The rod of a stacker's lift cylinder pushes up the mast. It carries 37 kN in normal use and 42 kN at the relief valve, over a stroke of 800 mm.

- Datum: z = 0 at the rod's lower end, where it stands on the piston.
- The piston has a pilot 31.98 mm across and 6 mm high. An M16 screw through it reaches z = 29.
- A dry-running bush for a 50 mm f7 shaft, 20 mm long, surrounds the rod from z = 885 to 905 when it is down. A wiper sits just above.
- The top end sits in a 50.1 mm socket, 30 mm deep, whose floor is at z = 1,026. A set screw bears on its side.
- There is no oil on the rod; warehouse dust can settle on it.
- 300 a year, and it should outlast 160,000 strokes.

A dry rod in a plain bush lives by its surface. I take hardened shaft steel, grind it centreless to 49.92 mm and plate it with chrome to 49.96 mm, which is within f7.

Buckling doesn't decide the size. With the rod out, about 890 mm stands free between bush and socket. Pinned at both ends it would buckle at π² × 210,000 × 305,000 / 890² = 800 kN, nineteen times the worst load. The bush sets the diameter.

The lower end has a 32 mm bore, 6.5 mm deep, which centres the piston while the rod's face takes the thrust. Behind it is an M16 thread 30 mm deep; the screw fills 22.5 mm of it. The top stays solid. Both ends have a 2 mm chamfer; the upper one lets the rod enter bush and wiper without cutting them.

The model, in CadQuery:

```python
"""Plunger."""

import math
import cadquery as cq

CLEAR = 25
SILL_H = 50
SILL_TOP = CLEAR + SILL_H
PLUNGER_D = 50
PLUNGER_GROUND = PLUNGER_D - 0.08  # under its chrome; plated, it is the f7 shaft that an ISO 3547 bush takes
BASE_H = 70
PISTON_H = 44
PILOT_D = 32
PILOT_H = 6
RAM_FLOOR = SILL_TOP + BASE_H
PLUNGER_TOP = 1215
PLUNGER_Z = RAM_FLOOR + PISTON_H
PITCH = {3: 0.5, 4: 0.7, 5: 0.8, 6: 1, 8: 1.25, 10: 1.5, 12: 1.75, 16: 2}
CORE = {3: 2.5, 4: 3.3, 5: 4.2, 6: 5, 8: 6.8, 10: 8.5, 12: 10.2, 16: 14}


def tan(angle):
    return math.tan(math.radians(angle))


def turned(profile):
    """A profile of (radius, z), revolved about z."""
    return cq.Workplane("XZ").polyline(profile).close().revolve(360, (0, 0, 0), (0, 1, 0))


def blind(d, depth):
    """A drilled hole that ends in the drill's point."""
    return turned([(0, 0), (d / 2, 0), (d / 2, depth), (0, depth + d / 2 / tan(59))])


def tap(m, depth):
    """A blind thread, drilled three pitches deeper."""
    return blind(CORE[m], depth + 3 * PITCH[m]).union(cq.Workplane("XY").circle(m / 2).extrude(depth))


r, depth = PILOT_D / 2, PILOT_H + 0.5
plunger = (
    cq.Workplane("XY")
    .circle(PLUNGER_GROUND / 2)
    .extrude(PLUNGER_TOP - PLUNGER_Z)
    .faces("<Z or >Z")
    .edges()
    .chamfer(2)
    .cut(turned([(0, 0), (r + 0.5, 0), (r, 0.5), (r, depth), (0, depth)]))  # centres the piston
    .cut(tap(16, 30).translate((0, 0, depth)))
)

result = plunger
```
